If a robot's shoulder joint overruns, a sacrificial piece must catch the arm before castings meet. There is one at each end of travel, so 240 a year.

- Seat: a flat face on a casting, at least 42 mm across, with one M8 thread 14 deep in its middle.
- Striker: a flat face that arrives square to the seat. First contact must come 58 mm above the seat.
- It must carry 52 kN without lasting harm: the arm's weight and the drive's peak together.
- In an overrun it must absorb 1.85 kJ within about 20 mm, and never pass on more than 135 kN.
- Room: 54 mm across.
- It is replaced on site with hand tools, from the struck side.

Stopping 1.85 kJ in 18 mm takes 103 kN on average, between the 52 kN it must bear and the 135 kN it may pass on. A spring or rubber would throw the arm back, so I let soft metal squash.

The cup is turned from 1050-H14 bar, 36 mm outside with an 18 mm bore. That leaves 763 mm² of wall, and 653 at the chamfered tip. At 52 kN the tip carries 80 MPa, below this alloy's yield of roughly 100. The 9 mm wall is thick for its height, so it should bulge rather than fold, and the force climbs steadily. An 18 mm stroke squashes the wall from 50 mm high to 32, so its section grows to about 1190 mm² and the cup swells to about 45 mm across, within its room. At 100 MPa that section would take 119 kN, but metal squashed this far hardens to about 125 MPa, the yield of 1050-H16, and then it takes 149 kN. So the cup as drawn misses the 135 kN limit.

The bore must grow to 22 mm, and the tip must lose its chamfer. The wall is then 638 mm² right up to the tip, and carries 52 kN at 82 MPa. With the metal at 112 MPa on average, 1.85 kJ squashes it by about 20 mm. Its section ends at about 1070 mm², which at 125 MPa passes on 134 kN, and the cup swells to about 47 mm across. That margin is thin. The force curve still needs a press test, and no cup should be fitted until that shows a peak under 135 kN.

An 8 mm floor has a 9 mm hole for one M8 screw. The bore passes the screw's 13 mm head and its key. After an 18 mm stroke the cup is still 40 mm high, well clear of the head, which ends at 16. A 1 mm chamfer at the tip starts the yielding there.

The part in build123d (millimetres):

```python
"""Crush cup."""

import math
from functools import cache
from typing import NamedTuple
from build123d import *

PITCH = {3: 0.5, 4: 0.7, 5: 0.8, 6: 1, 8: 1.25, 10: 1.5, 12: 1.75, 16: 2, 20: 2.5}
CLEARANCE = {3: 3.4, 4: 4.5, 5: 5.5, 6: 6.6, 8: 9, 10: 11, 12: 13.5, 16: 17.5}
COUNTERBORE = {4: 8, 5: 10, 6: 11, 8: 15, 10: 18, 12: 20, 16: 26}
SPOT_FACE = {5: 11, 10: 22, 16: 30}
LEAD_IN = 1


def up(z):
    return Pos(0, 0, z)


class Holes(NamedTuple):
    """Like holes. Each place is a mouth, with z out of the metal; a counterbore (d, height) stands above the mouth."""
    places: tuple
    d: float
    depth: float
    kind: str = "drilled"  # or "tapped", "reamed"
    through: bool = True
    counterbore: tuple = ()
    fine: float = 0

    @property
    def pitch(self):
        return self.fine or PITCH[self.d]

    @property
    def core(self):
        return {"tapped": lambda: round(self.d - self.pitch + 0.01, 1), "reamed": lambda: self.d - 0.2, "drilled": lambda: self.d}[self.kind]()

    @property
    def drill_depth(self):
        return self.depth + (2 * self.pitch if self.kind == "tapped" and not self.through else 0)


def holes_at(at, spots, d, depth, kind="drilled", through=True, **more):
    return Holes(tuple(at * Pos(u, v) for u, v in spots), d, depth, kind, through, **more)


class Bolting(NamedTuple):
    """Screws that hold a piece of thickness grip on a face. at is that face, with z toward the heads."""
    size: int
    length: int
    grip: float
    spots: tuple
    at: Location = Location()
    sunk: float = 0
    button: bool = False
    spot_faced: bool = False
    washer: float = 0  # its thickness

    def on(self, at):
        return self._replace(at=at * self.at)

    @property
    def seats(self):
        return tuple(self.at * Pos(u, v, self.grip + self.washer) for u, v in self.spots)

    @property
    def clearance(self):
        recess = ((SPOT_FACE if self.spot_faced else COUNTERBORE)[self.size], self.sunk) if self.sunk else ()
        return holes_at(self.at * up(self.grip), self.spots, CLEARANCE[self.size], self.grip, counterbore=recess)

    @property
    def threads(self):
        return holes_at(self.at, self.spots, self.size, math.ceil(self.length - self.grip - self.washer + 1.5 * PITCH[self.size]), "tapped", False)

    def threads_through(self, wall):
        return holes_at(self.at, self.spots, self.size, wall, "tapped")


class Crusher(NamedTuple):
    """A cup of soft metal that ends an overrun by yielding, and is then renewed. One screw through its floor holds it."""
    outside: float
    bore: float
    length: float
    tip: float  # chamfer, from which the yielding starts


CRUSHER_SCREW = Bolting(8, 20, 8, ((0, 0),))
CRUSH_CUP = Crusher(36, 18, 58, 1)


def outline(plane, corners, radius=0):
    """A sketch through corners (u, v) or (u, v, radius)."""
    with BuildSketch(plane) as sketch:
        Polygon(*(c[:2] for c in corners), align=None)
        for c in corners:
            if r := c[2] if len(c) > 2 else radius:
                fillet(sketch.vertices().sort_by_distance((c[0], c[1], 0))[0], r)
    return sketch.sketch


def spin(corners, at=Location(), mode=Mode.ADD):
    """Revolves a section (radius, height) about the z axis of a place."""
    revolve(outline(Plane.XZ, corners).moved(at), Axis(at.position, Plane(at).z_dir), mode=mode)


def crusher_section(crusher):
    """From the screw's hole, along the outside and back through the bore; the floor's underside is z = 0."""
    r, hole, floor, edge = crusher.outside / 2, CLEARANCE[CRUSHER_SCREW.size] / 2, CRUSHER_SCREW.grip, LEAD_IN / 2
    return [(hole, 0), (r - edge, 0), (r, edge), (r, crusher.length - crusher.tip), (r - crusher.tip, crusher.length), (crusher.bore / 2, crusher.length), (crusher.bore / 2, floor), (hole, floor)]


@cache
def make_crush_cup():
    with BuildPart() as part:
        spin(crusher_section(CRUSH_CUP))
    return part.part


result = make_crush_cup()
```
